This lid closes a key switch at z 2.9 above the circuit board and must let a board lamp at x -4.7 shine up at the keycap. A 7.1 mm round stem slides through its centre, and the stem's wings, 8.8 mm long in y, stop against its underside at z 4.2; a contact with its top at z 4.0, x 4.6 to 5.9, must be kept from rising. The base offers four slots 0.98 mm wide and 0.7 mm deep at (±5.9, ±5.9), a 1.5 mm notch at the lamp end, side walls at y ±5.8, and ledges at x ±2.5 that face down at z 0.6 and slope 15 degrees, lower toward the centre. The whole sits in a 14.0 mm square opening of a plate whose underside is at z 1.0, must hold itself there, and the lid must stay below z 6.0, to which the stem's top brings the keycap down; yearly need, 5 million.

Light has to pass and the sides have to spring, so I mould the cover in clear polycarbonate. It is a low pyramid with its top at z 5.2. A rim carries the 7.2 mm bore up to z 5.5, for a longer bearing. A window 1.5 x 10.4 mm opens the slope over the lamp.

Two skirts, 9.0 mm wide and 0.95 mm thick, reach down past the ledges. Their hooks catch 0.3 mm behind the side walls and follow the 15 degree slope with 0.02 mm of interference, so the springing skirt pulls the seam shut. Slots in the shoulders above let the mould form the hooks' tops without slides.

Catches outside the skirts, 14.3 mm across, reach 0.15 mm under each edge of the plate. The skirts stand 0.2 mm off the side walls, which leaves them room to pass.

Pegs of 1.0 mm fit tightly in the slots and centre the bore. A tab in the notch prevents fitting it backwards, and a step inside at z 4.05 holds the contact down.

CAD program (CadQuery, mm):

```python
"""Cover."""

from math import radians, tan
import cadquery as cq

FLANGE_Z, SEAM_Z, TOP_Z, RIM_Z, KEY_Z = 2.2, 2.9, 5.2, 5.5, 7.8
FLOOR, ROOF_Z = 0.8, 4.2  # the lower and the upper stop
STROKE = 1.8
PLAY, SLIP = 0.1, 0.05  # a side: between faces that stay clear, and in the stem's guides
NIP = 0.02  # interference of the cover's pegs and hooks
DRAFT = 0.5
SHUT_OFF = 3
ENTRY = 0.3
EDGE_R = 0.1
BODY = 13.8
PLATE_T = 1.2
LEDGE_Z = 0.6
ROOM_X = (-2.4, 6.1)
ROOM_Y = 5.0
COVER_X, COVER_W, COVER_R, LAND = (-7.3, 7.4), 13.9, 0.7, 0.3
TOP_X, TOP_W, TOP_R, RIM_D = (-4.6, 6.0), 12.0, 0.5, 8.3
WINDOW_W, APRON_W, APRON_T = 10.4, 5.2, 1.1
WINDOW_X = (-5.9, -4.4)
SKIRT_W, SKIRT_R, SKIRT_EDGE = 9.0, 0.5, 0.15
SKIRT_T = 0.95  # a skirt of 0.55 would not fill
SLOT_PITCH, SLOT_Z = 5.0, 2.1  # the slots run up into the roof, over the hooks
HOOK_W, HOOK, HOOK_TIP = 1.2, 0.3, 0.1  # no wider than the slots above them
HOOK_SLOPE = 15  # of hook and ledge: the sprung skirt draws the seam shut
CATCH_W, CATCH_SPAN = 2.3, 14.3  # catches that snap under the plate
FLEX = 0.2  # room behind the skirts, into which they give as the catches pass the plate
PEG_PITCH, PEG_D, PEG_L = 11.8, 1.0, 0.6
TAB_W, TAB_T = 1.3, 0.6
MARK_D, MARK_DEEP, MARKS = 1.3, 0.05, [(-2.8, 4.5), (-2.8, -4.5), (4.6, 2.2), (4.6, -2.2)]  # ejector marks
DIMPLE_R, DIMPLE_AT = 0.9, (-7.2, 2.9, 4.25)  # round mark on the front slope
HOLLOW_BACK, HOLLOW_TOP_W, BLOCK_AT = (6.25, 5.35), 10.4, 5.3  # the hollow's end at seam and roof, and the blocks over the pegs
SKIRT_Y, CATCH_Z = COVER_W / 2 - SKIRT_T, FLANGE_Z - PLATE_T - PLAY
SIDE_Y = SKIRT_Y - FLEX
HOOK_Y = SIDE_Y - HOOK
SOCKET_DEEP = 3.0
STEM_D = 7.1  # the stem's round wall, which keeps dust out; at 6.5 it would not fill
SEAT_Z = KEY_Z - SOCKET_DEEP - FLOOR
SILL_Z = SEAT_Z - STROKE - PLAY  # top of the base's wall behind the lamp; the apron, and the stem's round wall at full travel, end 0.1 above it
PIN_T = 0.3
FIXED_X = 3.8
LEAF_T = 0.15
ARM_Z = (2.8, 4.0)
POINT_H = 0.15
GAP = 0.38  # between the open contacts, with the spring arm drawn straight; a cam on the stem bows it, and they really stand 0.5 apart
FIXED_FACE = FIXED_X + PIN_T / 2
ARM_FACE = FIXED_FACE + 2 * POINT_H + GAP
ARM_X = ARM_FACE + LEAF_T / 2


def level(z):
    return cq.Workplane("XY", origin=(0, 0, z))


def strip(xs, width, z=0, radius=0):
    """A rectangle between two x, centred on y, as a sketch."""
    sketch = cq.Sketch().rect(xs[1] - xs[0], width)
    if radius:
        sketch = sketch.vertices().fillet(radius)
    return sketch.moved(cq.Location(cq.Vector(sum(xs) / 2, 0, z)))


def ledge(y, rise=0):
    """The point (y, z) on the slope of the base's ledge."""
    return y, LEDGE_Z + rise - (SIDE_Y - y) * tan(radians(HOOK_SLOPE))


def cover_hollow():
    """The room under the cover's roof; it runs into the lamp window."""
    front = WINDOW_X[1] - PLAY
    hollow = (
        level(0)
        .placeSketch(
            strip((front, HOLLOW_BACK[0]), 2 * SKIRT_Y, SEAM_Z),
            strip((front, HOLLOW_BACK[1]), HOLLOW_TOP_W, ROOF_Z),
        )
        .loft()
    )
    blocks = (
        cq.Workplane("XY", origin=(BLOCK_AT + 1, 0, 0))
        .rarray(1, 2 * (BLOCK_AT + 1), 1, 2)
        .box(2, 2, TOP_Z, centered=(True, True, False))
    )
    marks = level(ROOF_Z).pushPoints(MARKS).circle(MARK_D / 2).extrude(MARK_DEEP)
    # Step that keeps the contact leaf from being pushed out of its groove
    step = (
        level(SEAM_Z)
        .placeSketch(strip((ARM_X, ROOM_X[1]), 2 * (ROOM_Y + PLAY)))
        .extrude(ARM_Z[1] + SLIP - SEAM_Z)
    )
    return hollow.cut(blocks).union(marks).union(step)


def hook_slots():
    """The four slots in the cover's shoulders, which run on down the inside of the skirts to the hooks."""
    flare = 2 * TOP_Z * tan(radians(SHUT_OFF))
    slots = (
        level(LEDGE_Z + PLAY + TOP_Z)
        .rarray(SLOT_PITCH, 2 * (HOOK_Y + 1), 2, 2)
        .rect(HOOK_W + flare, 2 + flare)
        .extrude(-TOP_Z, taper=SHUT_OFF)
    )
    skirts = (
        level(0)
        .rarray(1, 2 * (SKIRT_Y + 1), 1, 2)
        .box(SKIRT_W, 2, SLOT_Z, centered=(True, True, False))
    )
    return slots.cut(skirts)


def side_bars(points, width):
    """A (y, z) profile drawn out to a width about x = 0, on both sides of the cover."""
    bar = cq.Workplane("YZ").polyline(points).close().extrude(width / 2, both=True)
    return bar.union(bar.mirror("XZ"))


cover = (
    level(0)
    .placeSketch(
        strip(COVER_X, COVER_W, SEAM_Z, COVER_R),
        strip(COVER_X, COVER_W, SEAM_Z + LAND, COVER_R),
        strip(TOP_X, TOP_W, TOP_Z, TOP_R),
    )
    .loft(ruled=True)
    .faces(">Z")
    .edges()
    .fillet(2 * EDGE_R)
    .cut(cover_hollow())
)

# Rim and bore for the stem
cover = cover.union(level(TOP_Z).circle(RIM_D / 2).extrude(RIM_Z - TOP_Z, taper=SHUT_OFF))
cover = cover.cut(level(ROOF_Z).circle(STEM_D / 2 + SLIP).extrude(RIM_Z - ROOF_Z, taper=DRAFT))

# Apron that screens the chamber, and the lamp window before it
apron = (
    level(ROOF_Z)
    .placeSketch(strip((WINDOW_X[1] - PLAY, WINDOW_X[1] + APRON_T), APRON_W))
    .extrude(SILL_Z + PLAY - ROOF_Z)
    .cut(level(0).circle(STEM_D / 2 + 2 * PLAY).extrude(TOP_Z))
)
window = (
    level(TOP_Z)
    .center(sum(WINDOW_X) / 2, 0)
    .rect(WINDOW_X[1] - WINDOW_X[0], WINDOW_W)
    .extrude(SILL_Z - TOP_Z, taper=2 * DRAFT)
)
cover = cover.union(apron).cut(window)

# Skirts with their hooks, and the lead-in and catches for the keyboard plate
skirt = (
    cq.Workplane("XY")
    .box(SKIRT_W, SKIRT_T, SEAM_Z, centered=(True, False, False))
    .edges("|Y and <Z")
    .fillet(SKIRT_R)
    .translate((0, SKIRT_Y, 0))
)
cover = cover.union(skirt).union(skirt.mirror("XZ"))
hooks = side_bars(
    [(SIDE_Y, 0), (SKIRT_Y, 0), ledge(SKIRT_Y, NIP), ledge(HOOK_Y, NIP), ledge(HOOK_Y, NIP - HOOK_TIP)],
    HOOK_W,
)
for x in (SLOT_PITCH / 2, -SLOT_PITCH / 2):
    cover = cover.union(hooks.translate((x, 0, 0)))
cover = cover.cut(hook_slots())
cover = cover.cut(
    side_bars([(COVER_W / 2 - SKIRT_EDGE, 0), (COVER_W / 2, 0), (COVER_W / 2, SKIRT_EDGE)], SKIRT_W)
)
cover = cover.union(
    side_bars(
        [(COVER_W / 2, SKIRT_EDGE), (CATCH_SPAN / 2, CATCH_Z), (COVER_W / 2, CATCH_Z + PLAY)],
        CATCH_W,
    )
)

# Locating pegs, and the tab that lets the cover on one way only
pegs = (
    level(SEAM_Z)
    .rarray(PEG_PITCH, PEG_PITCH, 2, 2)
    .circle(PEG_D / 2)
    .extrude(-PEG_L, taper=SHUT_OFF)
    .faces("<Z")
    .edges()
    .chamfer(ENTRY / 2)
)
tab = (
    level(SEAM_Z)
    .center((TAB_T - BODY) / 2, 0)
    .rect(TAB_T, TAB_W)
    .extrude(-PEG_L, taper=SHUT_OFF)
    .faces("<Z")
    .edges()
    .chamfer(ENTRY / 2)
)
cover = cover.union(pegs).union(tab)
cover = cover.cut(cq.Workplane("XY", origin=DIMPLE_AT).sphere(DIMPLE_R))

result = cover
```
